Stones and clippings must not fly out under the rear wall of a mower's deck, yet whatever hangs there must yield to the ground. The wall is 580 mm wide. Three M6 bolts pass through it at the middle and 260 mm to either side; from their line it is flat up to 16 mm above, and its lower edge is 65 mm below. A steel strip 24 mm high clamps the part along the bolts. The blade's circle comes within 30 mm of the wall's outer face, 7.5 mm above the lower edge. At the lowest cut that edge is 12 mm from the ground, at the highest 143 mm, and the mower also reverses. It works in sun, wet grass and grit. One per mower, 1,000 a year.

The flap has to bend over the ground and spring back thousands of times, under flying grit. Natural rubber sheet, 4 mm thick, does that; it must be a black grade with an antiozonant, since plain natural rubber cracks at its bends in the sun. A flat outline with three holes is cut in one stroke of a steel-rule die.

Its length is the main choice. When the mower reverses at the lowest cut, the ground can fold the flap forward under the wall, toward the blade. The flap hangs 18 mm below the wall's edge, so folded flat it still ends 30 - 18 = 12 mm short of the blade's circle. A longer flap would close more of the gap at high cuts but lose that margin. So this flap alone lets stones fly out there: at the highest cut it ends 143 - 18 = 125 mm above the ground. The frame's designer is therefore asked for a second flap, hung from the frame, which does not rise with the deck: 600 mm wide, 150 mm behind the blade's circle, and reaching from 146 mm down to 12 mm above the ground. Folded forward, its 134 mm still end 150 - 134 = 16 mm short of the circle. The frame's cross tie, whose underside is 146 mm above the ground, ends 90 mm behind the circle. So the same designer is asked for a steel shelf as wide as the second flap, which runs 150 - 90 = 60 mm back from the tie's lower edge and carries the flap; without it, stones would fly out over the flap's top. The flap on the deck's wall, modelled below, stays short to suit. Until the frame carries the second one, stones can fly out at high cuts, and the mower must not be used.

It is 560 mm wide, 10 mm less than the wall at each end, and 98 mm high. The 6.6 mm holes lie 15 mm below its top edge, so the clamping strip bears wholly on rubber. The corners have a 6 mm radius.

CAD program (FreeCAD, mm):

```python
"""Rear flap. Its top edge is y = 0, 15 above the bolts' line; x runs along the wall, and the face at z = 0 lies on it.
SKIRT_TOP and SKIRT_BOLT_Z are heights on the mower, of which only the difference counts here."""

import FreeCAD as App
import Part
from FreeCAD import Vector

CLEAR = {3: 3.4, 4: 4.5, 6: 6.6, 8: 9, 10: 11}
SKIRT_T = 4
SKIRT_W = 560
SKIRT_TOP = 178
SKIRT_BOLT_Z = 163
SKIRT_BOLTS_Y = (-260, 0, 260)
FLAP_H = 98


def skirt_holes():
    return [
        Part.makeCylinder(CLEAR[6] / 2, SKIRT_T + 2, Vector(y, SKIRT_BOLT_Z - SKIRT_TOP, -1))
        for y in SKIRT_BOLTS_Y
    ]


flap = Part.makeBox(SKIRT_W, FLAP_H, SKIRT_T, Vector(-SKIRT_W / 2, -FLAP_H, 0))
flap = flap.makeFillet(6, [e for e in flap.Edges if e.BoundBox.ZLength > SKIRT_T / 2])
flap = flap.cut(skirt_holes())

result = flap
Part.show(result)
```
